Batteries for a small flying toy vary a little in length, yet each must sit without rattling against a catch at its rear, pressed there with about 2 N. This part supplies that push from the front: taking the battery's nominal front face as datum, a stop wall stands 2.8 mm ahead of it, with two cheeks 5.4 mm apart that reach 1.5 mm back from the wall, in a space 8.1 mm high between floor and roof, where the battery's end is 20 mm wide and 7.3 mm high. It must stay in place while the battery is out, and 200,000 a year are needed.

A block of foam does the work of a spring here and cannot cut the battery's foil. I make it 4 mm thick in a gap of 2.8 mm, so it is squeezed by 1.2 mm, or 30 %. It touches roughly 40 mm² of the battery's end, so 2 N asks for a foam that gives about 50 kPa at that squeeze. A battery up to 1.2 mm short still touches it.

The width is 6 mm between cheeks 5.4 mm apart. They pinch it by 0.3 mm a side, which holds it without glue while the battery is out. The height of 8 mm nearly fills the 8.1 mm space, so the pad cannot tip or creep up. It is a plain rectangle with 0.5 mm corners, die-cut from 4 mm sheet, so the sheet's own thickness sets the squeeze.

The model, in build123d:

```python
"""Cell pad, drawn lying flat. Z = 0 is the face on the stop wall, 2.8 mm ahead of the battery's nominal front face;
Z runs back toward the battery, X is the pad's height and Y its width, both from its middle."""

from build123d import *

PAD_WIDTH = 6
PAD_HEIGHT = 8
PAD_THICK = 4


def pad_outline():
    return [(sx * PAD_HEIGHT / 2, sy * PAD_WIDTH / 2, 0.5) for sx, sy in ((-1, -1), (1, -1), (1, 1), (-1, 1))]


outline = pad_outline()
thickness = PAD_THICK

with BuildPart() as sheet:
    with BuildSketch() as flat:
        Polygon(*[corner[:2] for corner in outline], align=None)
        for x, y, radius in outline:
            fillet(flat.vertices().sort_by_distance((x, y, 0))[0], radius)
    extrude(amount=thickness)

result = sheet.part
```
